Two short bars, one at each end of a toy's stamping arm, are built from this piece: two identical halves make a bar 20 mm thick. The first bar swings on a hollow dowel, 16 mm over its crests, and carries the rest of the arm on an end peg; the second is the hammer, whose end peg strikes the floor. From the bar's centre, the holes lie at ±20 mm and the end faces at ±40 mm, each with a central peg 15.6 mm across and 18 mm long for a push-on socket. A clip's nubs, 18.6 mm across and 1 mm high, snap into a hammer hole's mouths; clip and lifting saddle meet long edges 19.5 mm off centre. The arm's weight bends the peg with up to 70 N·mm, and the hammer's mass must stay low, as a child's push lifts it. 200,000 halves a year.

The bar has to swing freely on a dowel of 16 mm, so its holes are 16.4 mm at the seam. Their mouths are rounded by 2 mm, which gives the clip's nubs a seat on both faces.

To keep the hammer light I take the wall down to 1.3 mm, also round the holes and in the pegs. The hollow peg is then 15.6 mm outside and 13 mm inside. Its section modulus is 193 mm³, so 70 N·mm gives 0.4 MPa, which ABS carries easily. A 0.8 mm round at the root spreads the stress of a drop.

The half is injection moulded in ABS and ultrasonically welded to its copy. A pin near each end on one side of the centreline, and a socket opposite it, let a half fit its own twin. The width of 39 mm brings the long edges to the clip and the saddle.

The part in CadQuery (millimetres):

```python
"""Short rod half."""

from math import atan2, cos, pi, radians, sin, tan
import cadquery as cq

PITCH = 40
CUBE = 20
PIVOT_D = 16.4  # the two-hole rod is a lever, so its holes run on a dowel
PEG_D = 15.6
PEG_L = 18
PEG_EDGE = 2.5
GRIP_LAND = 2.6  # length of a peg's straight root
BREAK = 0.3  # a broken edge
THIN_WALL = 1.6  # a tube's wall, unless the shell's is thinner, as here
DRAFT = 0.7
SLANT = tan(radians(DRAFT))
FIT_DRAFT = 0.6  # in the plain holes
FIT_SLANT = tan(radians(FIT_DRAFT))
PEG_DRAFT = 1
ROOT_R = 0.5  # at the foot of a boss
FIT_PLAY = 0.1  # all round a piece that another only locates
DIRECTOR_W, DIRECTOR_H = 0.6, 0.4  # energy director: drawn as moulded, it melts away in the weld
HALF = CUBE / 2
ROD_W = 39
SHELL_EDGE = 2.5
SHELL_CORNER = 3
MOUTH_R = 2
SHORT_ROD_L = 80
SHORT_ROD_WALL = 1.3  # keeps the hammer light
PEG_ROOT_R = 0.8
PIN_D, PIN_L = 2.2, 2.5  # locating pins
PIN_POST_D, PIN_BOSS_D = 2.6, 4.2
PIN_FIN_L, PIN_FIN_T = 6, 1.2  # crossed fins that brace a post
PIN_INSET = 6.5


def profile(points):
    """A closed outline through the points (u, v); a third number rounds that corner."""
    sketch = cq.Sketch().polygon([p[:2] for p in points + points[:1]])
    for u, v, *radius in points:
        if radius:
            corner = cq.selectors.NearestToPointSelector((u, v, 0))
            sketch = sketch.vertices(corner).fillet(radius[0]).reset()
    return sketch


def turned(points, arc=360):
    """The profile (radius, height) revolved about Z, from the X axis on."""
    return cq.Workplane("XZ").placeSketch(profile(points)).revolve(arc, (0, 0, 0), (0, 1, 0))


def tube(d, bottom, top, root=ROOT_R):
    """A boss that hangs from a ceiling at top, with a round at its foot; d is its diameter at the free end."""
    r = d / 2 + (top - bottom) * SLANT
    foot = [(r, top, root), (r + 2 * root, top), (r + 2 * root, top + BREAK), (0, top + BREAK)] if root else [(r, top), (0, top)]
    return turned([(0, bottom), (d / 2, bottom), *foot])


def peg_radius(along):
    """A peg is straight at its root and has draft beyond."""
    return PEG_D / 2 - max(along - GRIP_LAND, 0) * tan(radians(PEG_DRAFT))


def plain_bore(d, depth, mouth):
    """Cutter for a plain hole from z = 0 up, with draft and a rounded mouth."""
    r = d / 2 + depth * FIT_SLANT
    return turned([(0, 0), (d / 2, 0), (r, depth, mouth), (r + 1.1 * mouth, depth), (r + 1.1 * mouth, depth + 1), (0, depth + 1)])


def ring_director(r, arc=360):
    """An energy director round the Z axis, from the X axis on."""
    return turned([(r - DIRECTOR_W / 2, 0), (r, -DIRECTOR_H), (r + DIRECTOR_W / 2, 0)], arc)


def drafted_plate(inset, height, edge):
    """The rod's outline raised with draft, its top edge rounded."""
    outline = (
        cq.Sketch()
        .rect(SHORT_ROD_L - 2 * inset, ROD_W - 2 * inset)
        .vertices()
        .fillet(SHELL_CORNER - inset)
        .reset()
    )
    return cq.Workplane("XY").placeSketch(outline).extrude(height, taper=DRAFT).faces(">Z").edges().fillet(edge)


def locating_pin(ceiling):
    """A pin on its post, braced by crossed fins."""
    pin = PIN_D / 2 - FIT_PLAY
    height = ceiling + BREAK
    spread = 2 * height * SLANT
    fin = (
        cq.Workplane("XY")
        .rect(PIN_FIN_L, PIN_FIN_T)
        .workplane(offset=height)
        .rect(PIN_FIN_L + spread, PIN_FIN_T + spread)
        .loft(ruled=True)
    )
    return (
        tube(PIN_POST_D, 0, ceiling, root=0)
        .union(fin.union(fin.rotate((0, 0, 0), (0, 0, 1), 90)))
        .union(turned([(0, -PIN_L), (pin - BREAK, -PIN_L), (pin, BREAK - PIN_L), (pin, 0), (0, 0)]))
    )


def pin_socket(ceiling, depth):
    """The boss that takes the pin of the other half."""
    hole = PIN_D / 2
    return tube(PIN_BOSS_D, 0, ceiling).cut(
        turned([(0, 0), (hole, 0), (hole, PIN_L), (hole - depth * SLANT, depth), (0, depth)])
    )


def half_peg(root, inset):
    """The upper half of an end peg along X, or with an inset its hollow."""
    r, tip = PEG_D / 2 - inset, root + PEG_L - inset
    start, face = root - SHELL_EDGE - inset, root - HALF * SLANT
    foot = [(start, r)] if inset else [(face, r, PEG_ROOT_R), (face, r + PEG_ROOT_R + FIT_PLAY), (start, r + PEG_ROOT_R + FIT_PLAY)]
    outline = [(start, 0), (tip, 0), (tip - r * 2 * SLANT, peg_radius(PEG_L) - inset, PEG_EDGE - inset), (root + GRIP_LAND, r), *foot]
    return cq.Workplane("XY").placeSketch(profile(outline)).revolve(180, (0, 0, 0), (1, 0, 0))


def seam_director(inset):
    """An energy director that hangs under the middle of the wall, round the +Y side of the rod."""
    root, r = SHORT_ROD_L / 2 - inset, PEG_D / 2 - inset
    tip, end = root + PEG_L - BREAK / 2, peg_radius(PEG_L) - inset
    side, corner = ROD_W / 2 - inset, SHELL_CORNER - inset
    land = root + GRIP_LAND
    slope = atan2(r - end, tip - land)
    trim = (PEG_EDGE - inset) * tan((pi / 2 - slope) / 2)  # what the round takes off the peg's corner
    edge_x, edge_y = tip - trim * cos(slope), end + trim * sin(slope)
    path = (
        cq.Workplane("XY")
        .moveTo(tip, 0)
        .lineTo(tip, end - trim)
        .tangentArcPoint((edge_x, edge_y), relative=False)
        .lineTo(land, r)
        .lineTo(root + DIRECTOR_W, r)
        .tangentArcPoint((root, r + DIRECTOR_W), relative=False)
        .lineTo(root, side - corner)
        .tangentArcPoint((root - corner, side), relative=False)
        .lineTo(corner - root, side)
        .tangentArcPoint((-root, side - corner), relative=False)
        .lineTo(-root, r + DIRECTOR_W)
        .tangentArcPoint((-root - DIRECTOR_W, r), relative=False)
        .lineTo(-land, r)
        .lineTo(-edge_x, edge_y)
        .tangentArcPoint((-tip, end - trim), relative=False)
        .lineTo(-tip, 0)
        .wire()
        .val()
    )
    return (
        cq.Workplane("XZ", origin=(tip, 0, 0))
        .polyline([(-DIRECTOR_W / 2, 0), (0, -DIRECTOR_H), (DIRECTOR_W / 2, 0)])
        .close()
        .sweep(path, transition="transformed")
    )


def shell_half(holes, pins, bore, wall):
    """Half of the rod, its seam on z = 0. The directors stand on the +Y side and meet the flat -Y side of its copy."""
    ceiling, tube_wall = HALF - wall, min(wall, THIN_WALL)
    peg, hollow = half_peg(SHORT_ROD_L / 2, 0), half_peg(SHORT_ROD_L / 2, wall)
    half = drafted_plate(0, HALF, SHELL_EDGE)
    for turn in (0, 180):
        half = half.union(peg.rotate((0, 0, 0), (0, 0, 1), turn))
    half = half.cut(drafted_plate(wall, ceiling, SHELL_EDGE - wall))
    for turn in (0, 180):
        half = half.cut(hollow.rotate((0, 0, 0), (0, 0, 1), turn))

    for x, y in holes:
        half = half.union(tube(bore + 2 * tube_wall, 0, ceiling).translate((x, y, 0)))
        half = half.cut(plain_bore(bore, HALF, MOUTH_R).translate((x, y, 0)))

    # A pin on one side of the X axis and its socket on the other, so that a half fits its own copy
    for x, y in pins:
        half = half.union(locating_pin(ceiling).translate((x, y, 0)))
        half = half.union(pin_socket(ceiling, ceiling - BREAK).translate((x, -y, 0)))

    half = half.union(seam_director(wall / 2))
    for x, y in holes:
        half = half.union(ring_director((bore + tube_wall) / 2, 180).translate((x, y, 0)))
    return half


pins = [(s * (SHORT_ROD_L / 2 - PIN_INSET), ROD_W / 2 - PIN_INSET) for s in (-1, 1)]
holes = [(s * PITCH / 2, 0) for s in (-1, 1)]

result = shell_half(holes, pins, PIVOT_D, SHORT_ROD_WALL)
```
